When a turn counter is zeroed, five small pinions lift out of mesh together. Something must hold each one in step until it drops back. That is this part.

Datum is the pinions' common axis in its working position; forward and up are positive. Each pinion has a square, 4 mm from axis to corner and 4.8 mm long, at 13.8 mm pitch. In step, one flat faces forward and 50° upward. While counting, the squares spin and must not be touched. On zeroing, the axis moves 9 mm up and 2.7 mm back.

A steel lip lies behind, its top at +12.4 mm and its front edge at −16. It has two M3 nuts at −21.6, one midway between the first two squares and one midway between the last two. A cover lies at +17.5 mm. It runs dry, in damp air too. 5,000 a year.

Five separate springs would mean five fixings, so I make one comb, blanked from 0.25 mm stainless 301, which needs no coating in damp air. A 4 mm spine joins five leaves, each 2.8 mm wide, so they fit on the 4.8 mm squares. Two tabs with 3.4 mm holes take the screws.

Each leaf runs forward over the lip and bends down once, at 40°, to lie parallel to the flat it must meet. At rest it clears the spinning corners by 0.4 mm. As the pinion rises, the square slides along the slanted leaf, so it cannot stay balanced on a corner.

From first flat contact the leaf is pushed about 3.6 mm. At rest the square faces the leaf 29 mm from the spine, but by full lift it has slid 7.8 mm back along the leaf, which leaves 21.2 mm to bend. Taken as a straight strip of that length, that gives 3 × 190,000 × 0.25 × 3.6 / (2 × 21.2²) = 571 MPa. Spring-hard 301 yields at 965 MPa or more, so the leaf springs back.

The part in build123d (millimetres):

```python
"""Locating spring. Each leaf meets a pinion's square before the teeth have left the drum. The square slides along the slanted leaf, so it cannot stay on a corner.
The origin is not on the pinions' axis: that axis runs along x through CARRY, at y = 38.06, z = 121.55. Forward is +y, up is +z."""

from math import cos, radians, sin, tan
from build123d import *

def polar(r, angle, at=(0, 0)):
    return at[0] + r * cos(radians(angle)), at[1] + r * sin(radians(angle))


MODULE = 1
PINION_Z, WHEEL_Z, CRANK_Z, TAKEOFF_Z = 19, 38, 76, 48
COUNTER_Z = 60  # one count for each turn of the spindle
TO_LAY, TO_CRANK, TO_AXLE = 212, 282, 0
SPINDLE = (0, 162)
LAY = polar(MODULE * (PINION_Z + WHEEL_Z) / 2, TO_LAY, SPINDLE)
CRANK = polar(MODULE * (PINION_Z + CRANK_Z) / 2, TO_CRANK, LAY)
SWELL = 0.2  # room for the nylon counter gear in damp air
AXLE = polar(MODULE * (TAKEOFF_Z + COUNTER_Z) / 2 + SWELL, TO_AXLE, CRANK)
SEAT = 8
LEDGE = 140
M3_CLEAR = 3.4
DRUMS = 5
DRUM_Z = 20
CARRY_Z = 8
CARRY_MODULE = 1.5
CARRY_AT = 95
CARRY = polar(CARRY_MODULE * (DRUM_Z + CARRY_Z) / 2 + SWELL, CARRY_AT, AXLE)
CASE = 40
BODY_T = 1.5
COVER_T = 0.8
CASE_TOP = LEDGE - COVER_T - 0.1
CLIP_T = 0.6
BUSH_L = 3
BUSH_T = 0.75
END_PLAY = 0.1  # at each end of a pinion, and of the one bush that locates the axle
STACK_END = CASE + BUSH_T - BUSH_L - END_PLAY - CLIP_T
DRUM_PITCH = 13.8
BAND = (4.8, 9.8)
DRUM_X = [STACK_END - (DRUMS - i) * DRUM_PITCH for i in range(DRUMS)]
SIDE_ROOM = 0.7
FIN_T = 1.4
CARRY_X = [x - DRUM_PITCH + BAND[1] + SIDE_ROOM for x in DRUM_X]
CARRY_W, CARRY_L = DRUM_X[0] + BAND[0] - SIDE_ROOM - CARRY_X[0], DRUM_PITCH - FIN_T - 2 * END_PLAY
SQUARE_R, LEAF_AT, LEAF_GAP, LEAF_T, LEAF_W = 4, 50, 0.4, 0.25, 2.8
LEAF_X = [x + (CARRY_W + CARRY_L) / 2 for x in CARRY_X]
LIP_Z = 134
LIP_SCREWS = [(x + DRUM_PITCH / 2, 16.5) for x in (LEAF_X[0], LEAF_X[-2])]


def prism(shape, plane, start, end):
    """A sketch extruded between two distances from a plane."""
    with BuildPart() as part:
        with BuildSketch(plane.offset(start)):
            add(shape)
        extrude(amount=end - start)
    return part.part


def strip(t, *points, radius=None):
    """The section of a bent sheet, along its middle line."""
    with BuildSketch() as sketch:
        with BuildLine():
            FilletPolyline(*points, radius=(radius or t) + t / 2)
        trace(line_width=t)
    return sketch.sketch


back, level = SEAT + 2 * BODY_T, LIP_Z + LEAF_T / 2
tip = polar(3, LEAF_AT - 90, polar(SQUARE_R + LEAF_GAP + LEAF_T / 2, LEAF_AT, CARRY))
knee = (tip[0] - (level - tip[1]) * tan(radians(LEAF_AT)), level)
with BuildSketch() as comb:
    for places, width, length in (([sum(LEAF_X) / DRUMS], LEAF_X[-1] - LEAF_X[0] + LEAF_W, 4), (LEAF_X, LEAF_W, CASE), ([x for x, _ in LIP_SCREWS], 8, 9)):
        with Locations(*[(x, back) for x in places]):
            Rectangle(width, length, align=(Align.CENTER, Align.MIN))
    fillet(comb.vertices(), 0.4)
    with Locations(*LIP_SCREWS):
        Circle(M3_CLEAR / 2, mode=Mode.SUBTRACT)
with BuildPart() as spring:
    add(prism(strip(LEAF_T, (SEAT, level), knee, tip, radius=2), Plane.YZ, -CASE, CASE))
    add(prism(comb.sketch, Plane.XY, CARRY[1], CASE_TOP), mode=Mode.INTERSECT)

result = spring.part
```
